Background: a tapping machine's motor plate is held under two sloping rails, in part by a long M5 bolt through both. A short piece on top of the upper rail takes the bolt's upper end and ties it to the frame's corner.

Distances run along the rail from the bolt, positive down the slope:
- The rail below is 25 mm square tube; the bolt comes up through the middle of its width. It is tightened to 3 N m, about 3 kN. An 8 mm spacer round it, from the motor plate to the underside of the rail's top wall, takes this load.
- A corner gusset lies against the rear face, with a 4 mm rivet at −43, 10 mm above the rail.
- A thin rub plate for the chain hooks over the piece from the front, with a 3.2 mm rivet at −56, 7 to 13 mm above the rail.
- The chain crosses the upper end, its lowest points 22 mm above the rail; the rub plate needs 1 mm of that.
- 20 a year, outdoors.

Rectangular 6063-T6 tube, 25 wide and 20 high with a 1 mm wall, matches the rail and gives flat faces for both rivets. At 20 mm high it leaves 2 mm under the chain: 1 for the rub plate and 1 clear.

Three thousand newtons across a hollow tube would crush it. So the top wall has a 10 mm hole that passes the bolt's head and its key, and the head bears on the bottom wall, directly on the rail. The bottom hole is 5.5 mm.

The tube is sawn to 113 mm, from −85 to +28. The rivet holes, 4.1 at the rear and 3.3 in front, are at half height. All are drilled in one jig, and the cut edges are tumbled.

CAD program (CadQuery, mm):

```python
"""Top tube.

x runs down the slope, with the bolt at x = -96; y runs from the front face to the rear;
z = 0 is at half height, 10 above the rail.
"""

import cadquery as cq

CLEAR = {3: 3.4, 4: 4.5, 5: 5.5, 6: 6.6, 8: 9, 10: 11}
RIVET_S, RIVET_M = 3.2, 4  # blind rivets
RIVET_PLAY = 0.1
ACCESS = 10  # hole that passes a screw's head and its key
TUBE, WALL, TUBE_R = 25, 1, 1
TUBE_Y = TUBE / 2
TOP_H, TOP_S = 20, (-181, -68)  # short tube on the upper rail
TIE_S = -96
SLIPPER_S = -152
TOP_RIVET_S = -139

RIVET_HOLE = RIVET_M + RIVET_PLAY

start, end = TOP_S
tube = (
    cq.Workplane("YZ", origin=(start, TUBE_Y, 0))
    .rect(TUBE, TOP_H)
    .extrude(end - start)
    .edges("|X")
    .fillet(TUBE_R)
)
bore = (
    cq.Workplane("YZ", origin=(start, TUBE_Y, 0))
    .rect(TUBE - 2 * WALL, TOP_H - 2 * WALL)
    .extrude(end - start)
)

# each hole runs from the middle of the tube out through one wall
rivet = cq.Workplane("XZ", origin=(TOP_RIVET_S, TUBE_Y, 0)).circle(RIVET_HOLE / 2).extrude(-TUBE)
access = cq.Workplane("XY", origin=(TIE_S, TUBE_Y, 0)).circle(ACCESS / 2).extrude(TOP_H)
bolt = cq.Workplane("XY", origin=(TIE_S, TUBE_Y, 0)).circle(CLEAR[5] / 2).extrude(-TOP_H)
slipper = (
    cq.Workplane("XZ", origin=(SLIPPER_S, TUBE_Y, 0))
    .circle((RIVET_S + RIVET_PLAY) / 2)
    .extrude(TUBE)
)

result = tube.cut(bore).cut(rivet).cut(access).cut(bolt).cut(slipper)
```
